Two of these bars carry the deck of a robot's rail carriage along its sides, 800 a year in all. Take the bar's middle as datum. It fits between two cross bars whose inner faces lie 660 mm either way; each is 40 mm thick and has clearance holes for two M16 bolts, 30 mm above and below mid-height. The deck is welded along the top. Plates for the rail blocks are welded to the inner face, centred 590 mm either way, and their finished seats lie 115 mm below the deck; a milling cutter must pass over those seats after welding. A foot of the robot can put 40 kN on the middle of the bar.

Between the rail plates the span is 1,180 mm, so 40 kN in the middle gives 11.8 kN m. A flat bar of 40 by 110 mm on edge sees 146 MPa without counting the deck's help, which leaves room for braking. At 80 mm high it would be 277 MPa.

The 110 mm height also ends 5 mm above the milled seats, so the cutter clears it. S355 flat bar comes in this section, so sawing to 1,320 mm is all the shaping. Each end has two M16 threads 35 mm deep, tapped in a jig: they pull the frame square before it is welded. The sawn edges are broken by hand, 0.25 mm.

CAD program (build123d, mm):

```python
"""Side bar."""

import math
from dataclasses import dataclass
from build123d import *

HAND_EDGE = 0.25
BAR_T = 40
BAR_H = 110
BAR_Y = 680
PITCH = {3: 0.5, 4: 0.7, 5: 0.8, 6: 1, 8: 1.25, 10: 1.5, 12: 1.75, 14: 1.5, 16: 2, 20: 2.5, 22: 1.5, 23: 1, 24: 3, 30: 2, 50: 1.5, 58: 2}  # 14, 22, 23, 30, 50 and 58 are fine threads


def facing(way, level, u=0, v=0):
    """A plane that looks along way ("+Y"), at that level. Its points are (x, z) on "-Y", (-x, z) on "+Y", (y, z) on "+X", (-y, z) on "-X", (x, y) on "+Z", (x, -y) on "-Z"; u and v shift it in the piece's own two other axes."""
    origin = {"X": (level, u, v), "Y": (u, level, v), "Z": (u, v, level)}[way[1]]
    across = {"+X": (0, 1, 0), "-X": (0, -1, 0), "+Y": (-1, 0, 0), "-Y": (1, 0, 0), "+Z": (1, 0, 0), "-Z": (1, 0, 0)}[way]
    return Plane(origin, across, [int(way[0] + "1") * (axis == way[1]) for axis in "XYZ"])


def corners(points):
    """Each corner (x, y) or (x, y, radius) of a closed outline as the start, middle and end of its arc, and the radius (negative where it turns right)."""
    out = []
    for before, here, after in zip(points[-1:] + points[:-1], points, points[1:] + points[:1]):
        p, r = Vector(*here[:2]), here[2] if len(here) > 2 else 0
        a, b = (Vector(*before[:2]) - p).normalized(), (Vector(*after[:2]) - p).normalized()
        half = math.radians(a.get_angle(b)) / 2
        run = r / math.tan(half)
        out.append((p + a * run, p + (a + b).normalized() * (r / math.sin(half) - r), p + b * run, math.copysign(r, b.cross(a).Z)) if r else (p, p, p, 0))
    return out


def chamfered(points):
    """The outline with two plain corners in place of each chamfered one."""
    out = []
    for before, here, after in zip(points[-1:] + points[:-1], points, points[1:] + points[:1]):
        p, size = Vector(*here[:2]), -sum(here[2:])
        out += [tuple(p + (Vector(*q[:2]) - p).normalized() * size)[:2] for q in (before, after)] if size > 0 else [here]
    return out


def leftward(points):
    return points if sum(a[0] * b[1] - a[1] * b[0] for a, b in zip(points, points[1:] + points[:1])) > 0 else points[::-1]


def outline(points, plane=Plane.XY):
    """A face on the plane through corners with their radii."""
    points = leftward(chamfered(points))
    turns, edges = corners(points), []
    for (start, middle, end, r), following, p, q in zip(turns, turns[1:] + turns[:1], points, points[1:] + points[:1]):
        assert (following[0] - end).dot(Vector(q[0] - p[0], q[1] - p[1])) > -1e-4, f"the radii at {p} and {q} overlap"
        if r:
            edges.append(Edge.make_three_point_arc(start, middle, end))
        if (following[0] - end).length > 1e-6:
            edges.append(Edge.make_line(end, following[0]))
    return plane.from_local_coords(Face(Wire(edges)))


def section(points, plane=Plane.XY):
    """Half of a round body's section, as radius and height over the plane."""
    return outline(points, Plane(plane.origin, plane.x_dir, -plane.y_dir))


def sawn_edges(bar):
    """The edges of both ends of a bar that lies along x."""
    faces = bar.faces().sort_by(Axis.X)
    return faces[0].edges() + faces[-1].edges()


@dataclass
class Holes:
    """Holes from the plane down to depth: of diameter d, or tapped. face: a spot face or counterbore of that diameter, from high down to the plane."""
    plane: Plane
    spots: list
    depth: float
    d: float = 0
    tap: int = 0
    through: bool = False
    ream: bool = False
    face: float = 0
    high: float = 0
    pointed: bool = False

    @property
    def drill(self):
        return round(self.tap - PITCH[self.tap] + 0.01, 1) if self.tap else self.d

    @property
    def drilled(self):
        return self.depth + (math.ceil(2 * PITCH[self.tap]) if self.tap and not self.through else 0)

    def room(self):
        r, core, point = (self.tap or self.d) / 2, self.drill / 2, [(0, -self.depth)]
        if (self.d > 25 or self.pointed) and not self.through:  # the drill leaves its point
            point = [(r - 0.2, -self.depth), (0, -self.depth - 0.6 * (r - 0.2))]
        mouth = [(0, self.high), (self.face / 2, self.high), (self.face / 2, 0), (r, 0)] if self.face else [(0, self.high), (r, self.high)]
        floor = [(r, -self.depth), (core, -self.depth), (core, -self.drilled), (0, -self.drilled)] if self.drilled > self.depth else [(r, -self.depth), *point]
        tool = Solid.revolve(section(mouth + floor), 360, Axis.Z)
        return [tool.moved(place) for place in self.places()]

    def places(self, lift=0):
        """Where screws stand in these holes."""
        return [self.plane.location * Pos(x, y, lift) for x, y in self.spots]

    def threads(self):
        return [{"male": False, "d": self.tap, "pitch": PITCH[self.tap], "from": list(p.position), "to": list((p * Pos(0, 0, -self.depth)).position)} for p in self.places()]


def machine(cuts):
    """Takes the features' rooms out of the piece: faces and bores first, then holes."""
    for holes in (False, True):
        if rooms := [room for feature in cuts if isinstance(feature, Holes) == holes for room in feature.room()]:
            add(rooms, mode=Mode.SUBTRACT)


SIDE_BAR_L = 2 * BAR_Y - BAR_T
SIDE_BAR_CUTS = [Holes(facing(way, level), [(0, -30), (0, 30)], 35, tap=16) for way, level in (("+X", SIDE_BAR_L / 2), ("-X", -SIDE_BAR_L / 2))]

with BuildPart() as bar:
    Box(SIDE_BAR_L, BAR_T, BAR_H)
    chamfer(sawn_edges(bar), HAND_EDGE)
    machine(SIDE_BAR_CUTS)

result = bar.part
```
